A boom's 40 mm hinge pins must neither turn nor creep out while bronze bushes swing on them under up to 70 kN. This part holds such a pin to the outside of a steel cheek: the pin ends in a spigot 33.9 mm in diameter that stands 12 mm out of the cheek, and the cheek has an M8 thread 48 mm from the pin's axis. The pin is 42CrMo4 and gets its hard running surface late in its making; the joint lives outdoors, and 12 of these parts are needed a year.

Greased bronze at a friction of 0.15 drags the pin round with 70 kN × 0.15 × 20 mm = 210 N m. At 48 mm that is 4.4 kN on the bolt, which bears on 8 × 8 mm of plate at 69 MPa.

A flat flag, 8 mm thick, does this. It has a 27 mm radius round the pin, which covers the edge of the 40 mm hole by 7 mm, and tapers to 14 mm round a 9 mm bolt hole. The other hole is 34.4 mm, 0.5 mm over the spigot, so the flag drops on. The spigot stands 4 mm proud for a weld all round.

I weld flag and pin together before the pin is hardened, so the weld never heats a finished surface. With 0.4% carbon, 42CrMo4 cracks beside a cold weld, and a cracked weld lets the pin turn and creep out. So the pin's end is preheated to about 300 °C, welded with low-hydrogen filler and left to cool slowly under a insulating blanket. S355 has too little carbon to harden much, so the flag stays tough. Laser cutting gives outline and holes in one pass.

The part in FreeCAD (millimetres):

```python
"""Keeper 40."""

import math
import FreeCAD as App
import Part
from FreeCAD import Vector

CLEAR = {3: 3.4, 4: 4.5, 5: 5.5, 6: 6.6, 8: 9, 10: 11, 12: 13.5, 16: 17.5, 20: 22}
WELD_GAP = 0.4  # a cut hole is this much wider than what is welded into it
KEEPER_T, KEEPER_REACH = 8, {50: 56, 40: 48, 35: 42, 30: 38, 20: 32}


def wrap(r1, reach, r2):
    """The outline drawn tight round two circles, r1 at the origin and r2 at reach along x."""
    c = (r1 - r2) / reach
    s = math.sqrt(1 - c * c)
    a_low, a_high = Vector(r1 * c, -r1 * s, 0), Vector(r1 * c, r1 * s, 0)
    b_low, b_high = Vector(reach + r2 * c, -r2 * s, 0), Vector(reach + r2 * c, r2 * s, 0)
    edges = [
        Part.LineSegment(a_low, b_low).toShape(),
        Part.Arc(b_low, Vector(reach + r2, 0, 0), b_high).toShape(),
        Part.LineSegment(b_high, a_high).toShape(),
        Part.Arc(a_high, Vector(-r1, 0, 0), a_low).toShape(),
    ]
    return Part.Face(Part.Wire(edges))


def keeper(d):
    """The flag that is welded to a hinge pin and screwed to the cheek."""
    reach = KEEPER_REACH[d]
    flag = wrap(d / 2 + 7, reach, 14).extrude(Vector(0, 0, KEEPER_T))
    pin_hole = Part.makeCylinder((d - 6 + WELD_GAP) / 2, KEEPER_T + 2, Vector(0, 0, -1))
    screw_hole = Part.makeCylinder(CLEAR[8] / 2, KEEPER_T + 2, Vector(reach, 0, -1))
    return flag.cut(pin_hole).cut(screw_hole)


result = keeper(40)
Part.show(result)
```
